When power fails, a fitter turns this knob to move a damper actuator by hand. It sits outside the gearbox seal, where dust and splashing water reach it.

The shaft end is 8 mm in diameter with two flats 6 mm apart. It starts at a 10 mm shoulder, and a circlip groove leaves exactly 12 mm for the hub. The gearbox's flat face lies 1.5 mm behind the shoulder and must not be rubbed. The actuator's mounting bracket passes 34 mm from the shaft axis, so stay inside that radius.

Against full load it takes up to 2.6 N m, in either direction. It also turns slowly whenever the motor runs. It must come off with circlip pliers. Volume is 3,000 a year.

The knob needs grip, a positive drive and no corrosion. At 3,000 a year a moulding in glass-filled nylon gives all three in one piece.

It is 40 mm across, so 2.6 N m means 130 N at the rim. That is heavy for fingers, but a larger knob would bring them closer to the bracket. Eight rounded flutes, 2.5 mm deep, stop the hand slipping, and the outer edge is rounded by 1.5 mm.

The body is a shell with 2.5 mm walls, open towards the gearbox, with a hub of about 13 mm in the middle. This avoids a thick lump that would sink as it cools. Hub and skirt are both 12 mm long, so the hub fills the space between shoulder and circlip and the skirt stays 1.5 mm off the gearbox.

The double-flat bore tapers with 0.55° of draft. It starts easily on the shaft and fits closest at the outer end.

CAD program (CadQuery, mm):

```python
"""Hand knob."""

import math

import cadquery as cq

WORM_END_D = 8
KNOB_D = 40
KNOB_L = 12
KNOB_WALL = 2.5
KNOB_HUB_D = 13
KNOB_FLUTES = 8
KNOB_FLAT = 3


def narrowing(depth, angle):
    return depth * math.tan(math.radians(angle))


def turned(point, angle):
    x, y = point
    c, s = math.cos(angle), math.sin(angle)
    return (x * c - y * s, x * s + y * c)


def knob_outline(inset=0, z=0):
    rim = KNOB_D / 2 - inset
    flute = 5.5 + inset
    corner = 4 - inset
    flute_x = KNOB_D / 2 + 3
    pitch = 2 * math.pi / KNOB_FLUTES

    # centre of the rounded corner between a flute and the rim
    reach = rim - corner
    phi = math.acos((reach**2 + flute_x**2 - (flute + corner) ** 2) / (2 * reach * flute_x))
    cx, cy = reach * math.cos(phi), reach * math.sin(phi)
    to_flute = math.atan2(-cy, flute_x - cx)
    middle = (phi + to_flute) / 2

    end_x, end_y = rim * math.cos(phi), rim * math.sin(phi)
    mid_x, mid_y = cx + corner * math.cos(middle), cy + corner * math.sin(middle)
    touch_x, touch_y = cx + corner * math.cos(to_flute), cy + corner * math.sin(to_flute)

    outline = cq.Workplane("XY", origin=(0, 0, z)).moveTo(end_x, -end_y)
    for i in range(KNOB_FLUTES):
        a = i * pitch
        outline = (
            outline
            .threePointArc(turned((mid_x, -mid_y), a), turned((touch_x, -touch_y), a))
            .threePointArc(turned((flute_x - flute, 0), a), turned((touch_x, touch_y), a))
            .threePointArc(turned((mid_x, mid_y), a), turned((end_x, end_y), a))
            .threePointArc(turned((rim, 0), a + pitch / 2), turned((end_x, -end_y), a + pitch))
        )
    return outline.close().val()


def drafted_knob(inset, depth, angle, edge):
    """The knob's outline, drawn up from the XY plane and narrowing by the draft angle; edge rounds its far end."""
    wires = [knob_outline(inset), knob_outline(inset + narrowing(depth, angle), depth)]
    return cq.Workplane(obj=cq.Solid.makeLoft(wires, True))if not edge else (
        cq.Workplane(obj=cq.Solid.makeLoft(wires, True)).faces(">Z").edges().fillet(edge)
    )


def d_hole(d, flat, depth, angle):
    inward = narrowing(depth, angle)
    flats = (
        cq.Workplane("XZ")
        .polyline([(-flat, 0), (flat, 0), (flat - inward, depth), (-flat + inward, depth)])
        .close()
        .extrude(d, both=True)
    )
    return cq.Workplane(obj=cq.Solid.makeCone(d / 2, d / 2 - inward, depth)).intersect(flats)


def knob_core():
    depth = KNOB_L - KNOB_WALL
    hub_r = (KNOB_HUB_D + 0.4) / 2
    hub = cq.Workplane(obj=cq.Solid.makeCone(hub_r - narrowing(depth, 1), hub_r, depth))
    return drafted_knob(KNOB_WALL, depth, 1, 0).cut(hub).faces(">Z").edges().fillet(0.8)


knob = (
    drafted_knob(0, KNOB_L, 1, 1.5)
    .cut(knob_core())
    .cut(d_hole(WORM_END_D + 0.26, KNOB_FLAT + 0.14, KNOB_L, 0.55))
)

result = knob
```
